Two 6003 ball bearings, 17 by 35 by 10 mm, sit in one 35 mm bore of an aluminium housing and carry a robot's wheel axle. Their outer rings must stay 10 mm apart, held between a lip at one end of the bore and a retaining ring at the other, which stand 30 mm apart. A 22 mm sleeve turns with the axle between the inner rings. Cornering pushes about 100 N along the axle. The piece that keeps the outer rings apart must touch neither the inner rings nor the seals. 100 a year are needed.

With two 10 mm bearings in 30 mm, the length is fixed at 10 mm. What remains is the wall. An outside diameter of 34.9 mm lets the ring slide into the 35 mm bore by hand and still centres it. A 31 mm bore leaves a wall of about 2 mm, which bears on the outer rings only and stays 4.5 mm clear of the turning sleeve.

The ring's area is 202 mm², and 140 mm² at each end between the broken edges, so 100 N presses on it with 0.7 MPa at most. Strength does not choose the material. Aluminium 6061 turns quickly and expands with the aluminium housing. Both diameters come from one chucking. The edges are broken by 0.3 mm at both ends, since a burr on a sharp one could hold a bearing off its seat.

The model, in build123d:

```python
"""Outer spacer."""

from build123d import *

OUTER_SPACER, OUTER_SPACER_BORE = [(17.15, 0), (17.45, 0.3), (17.45, 9.7), (17.15, 10)], [(15.8, 0), (15.5, 0.3), (15.5, 9.7), (15.8, 10)]


def turn(outside, inside=None):
    """Revolves a profile of radii and lengths about z."""
    inside = inside or [(0, outside[0][1]), (0, outside[-1][1])]
    revolve(Face(Wire.make_polygon([(r, 0, z) for r, z in outside + inside[::-1]])), Axis.Z)


outside = OUTER_SPACER
inside = OUTER_SPACER_BORE

with BuildPart() as part:
    turn(outside, inside)

result = part.part
```
